Design the arc of a C-arm: it joins a tube head and a detector head, up to 30 kg each, and runs through a carrier on rollers. All radii are from the arc's centre, and the arc spans 86 degrees to each side of its middle. It turns through the carrier by 45 degrees one way and 90 the other.

The carrier's castings begin at radius 595; keep outside radius 500 for the patient. Rollers reach in through a slot, down to radius 555 and 74 mm wide. The load rollers press outward at radius 581, counter rollers press inward at 592, both on bonded steel strips, 17 x 1.5 mm, whose middles lie 35 mm (load) and 38 mm (counter) to each side. Side rollers need two parallel edges 52.1 mm apart. A brake shoe presses on the track's floor with 600 N.

The harness, up to 12 mm thick, comes in at the arc's middle through an M25 x 1.5 connector, at radius 535 in the far side, and must run hidden from there to both heads. The connector is wired through a 20 mm hole opposite, under a block on two M4 screws at radii 535 and 571, 28 mm toward the detector head. Each head's end plate takes four M8 screws, at radii 523 and 547, 39.5 mm to each side, and two 6 mm dowels between them at radius 535. Four hand rails, two on each side, take M6 screws from inside the track at radius 573, each with a hole opposite for the key: 13 and 79 degrees from the middle on the near side, 11 and 77 on the far side. The C also hangs on its side. 100 a year.

One extruded section can give the cable duct and the roller track together. I make it 100 mm wide, from radius 512 to 592.

The inner part is a closed box with a 60 x 31 mm duct. Being closed, it resists the twist when the C hangs on its side. Its 20 mm flanks hold the end plates' M8 threads. Outside it lies an open track, 88 mm wide with its floor at 553.5, which clears the rollers. Two 9.4 mm lips take the rollers on both faces, and recesses 1.6 mm deep keep the outer strips flush.

Upright, a head bends the section most when the arc is turned by 90 degrees and the tube head stands 1.1 m out from the nearer rollers: 30 x 9.81 x 1.1 = 324 N m. At 33,000 mm³ this is about 10 MPa, so the rollers' room and stiffness set the size.

6061 is rolled to the arc while soft and then aged. Rolling distorts the slot, so its edges are milled afterwards to 52.1 mm, in one set-up with the ends. A notch at the tube end lets the harness out.

The model, in CadQuery:

```python
"""C profile. A closed box for the harness, and a track open outward between two lips. The rollers pinch the lips, so the track's depth is no fit."""

import math
import cadquery as cq

C_IN, C_OUT, C_W, C_END, C_CORNER = 512, 592, 100, 86, 14
BOX_R, BOX_W, FLOOR_R, UNDER_LIP_R, TRACK_W, SLOT_W = (517, 548), 60, 553.5, 582.6, 88, 52.1  # the slot between the lips is milled after rolling
RACE_T = 1.5
RACE_W = 17
BOND_LINE = 0.1
OUTER_RACE_Y = 38
GRIP_R = 573
GRIP_SPAN = 62
GRIP_MID = (46, 44)
END_T = 12
SIDES = (-1, 1)


def sin(degrees):
    return math.sin(math.radians(degrees))


def cos(degrees):
    return math.cos(math.radians(degrees))


def tan(degrees):
    return math.tan(math.radians(degrees))


def polar(r, degrees, x=0, y=0):
    return x + r * cos(degrees), y + r * sin(degrees)


PITCH = {4: 0.7, 8: 1.25}
CLEARANCE = {6: 6.6}


def blind_hole(d, depth, pitch=0):
    """A drilled hole going down from the origin: depth at full diameter, then the tap's core."""
    r, core, floor = d / 2, (d - pitch) / 2, depth + 3 * pitch
    points = [(0, 0), (r, 0), (r, -depth)]
    if pitch:
        points += [(core, -depth), (core, -floor)]
    points.append((0, -floor - core * tan(31)))
    return cq.Workplane("XZ").polyline(points).close().revolve(360, (0, 0, 0), (0, 1, 0)).val()


COUPLING_THREAD = (25, 1.5, 12)  # M25 x 1.5 and its length, for the hose's couplings


def c_section(slot=SLOT_W):
    """Each lip has a recess for its outer race."""
    seat, (y0, y1) = C_OUT - RACE_T - BOND_LINE, (OUTER_RACE_Y + s * (RACE_W + 1) / 2 for s in SIDES)
    half = [(C_IN, C_W / 2), (C_OUT, C_W / 2), (C_OUT, y1), (seat, y1), (seat, y0), (C_OUT, y0), (C_OUT, slot / 2), (UNDER_LIP_R, slot / 2), (UNDER_LIP_R, TRACK_W / 2), (FLOOR_R, TRACK_W / 2)]
    points = [(r, -y) for r, y in half] + half[::-1]
    return (
        cq.Sketch()
        .polygon(points + points[:1])
        .vertices(">X and (>Y or <Y)")
        .fillet(2)
        .reset()
        .vertices("<X")
        .fillet(C_CORNER)
        .reset()
    )


C_BOX = (
    cq.Sketch()
    .push([(sum(BOX_R) / 2, 0)])
    .rect(BOX_R[1] - BOX_R[0], BOX_W)
    .reset()
    .vertices()
    .fillet(5)
    .reset()
)
CABLE_R = 535
GRIP_BEND, SIDE_WALL = 20, (C_W - TRACK_W) / 2
GRIP_FOOT = (math.hypot(GRIP_R, GRIP_BEND), GRIP_SPAN / 2 + math.degrees(math.atan(GRIP_BEND / GRIP_R)))  # radius, and angle from the rail's middle
GRIP_HOLES = [polar(GRIP_FOOT[0], half * mid + s * GRIP_FOOT[1]) for mid in GRIP_MID for half in SIDES for s in SIDES]
HOSE_BLOCK_R = 553
BOX_WALL = (C_W - BOX_W) / 2
RAMP_D, RAMP_W, RAMP_AT = 80, 16, (494.5, -26)  # the harness leaves the box for the tube head over this notch

c = (
    cq.Workplane("XZ")
    .placeSketch(c_section())
    .revolve(2 * C_END, (0, 0, 0), (0, 1, 0))
    .cut(cq.Workplane("XZ").placeSketch(C_BOX).revolve(2 * C_END, (0, 0, 0), (0, 1, 0)))
    .cut(cq.Workplane("XY").center(*RAMP_AT).circle(RAMP_D / 2).extrude(RAMP_W / 2, both=True))
    .rotate((0, 0, 0), (0, 0, 1), -C_END)
)

# threads and dowel holes in the C's milled ends
end_thread = blind_hole(8, 30 - END_T + 2 * PITCH[8], PITCH[8])
end_dowel = blind_hole(6 - 0.02, 10)  # reamed under size, for a pressed m6 dowel
for s in SIDES:
    end = cq.Plane(
        origin=(*polar(CABLE_R, s * C_END), 0),
        xDir=(*polar(1, s * C_END), 0),
        normal=(*polar(1, s * (C_END + 90)), 0),
    )
    c = c.cut(cq.Workplane(end).rarray(24, 79, 2, 2).eachpoint(lambda loc: end_thread.moved(loc), True))
    c = c.cut(cq.Workplane(end).pushPoints([(0, -39.5), (0, 39.5)]).eachpoint(lambda loc: end_dowel.moved(loc), True))

# grip screws, through both walls of the track
c = c.cut(cq.Workplane("XY").pushPoints(GRIP_HOLES).circle(CLEARANCE[6] / 2).extrude(C_W, both=True))

# hose block threads: blind over the box, through into the track
near = cq.Workplane("XY", origin=(0, 0, C_W / 2))
c = c.cut(cq.Workplane(obj=blind_hole(4, 8, PITCH[4])).translate((HOSE_BLOCK_R - 18, 28, C_W / 2)))
c = c.cut(near.center(HOSE_BLOCK_R + 18, 28).circle(4 / 2).extrude(-8))

# cable hole, and the coupling's thread on the far side
c = c.cut(cq.Workplane("XY", origin=(CABLE_R, 0, C_W / 2)).circle(20 / 2).extrude(-(BOX_WALL + 5)))
c = c.cut(cq.Workplane("XY", origin=(CABLE_R, 0, -C_W / 2)).circle(COUPLING_THREAD[0] / 2).extrude(BOX_WALL + 5))

result = c
```
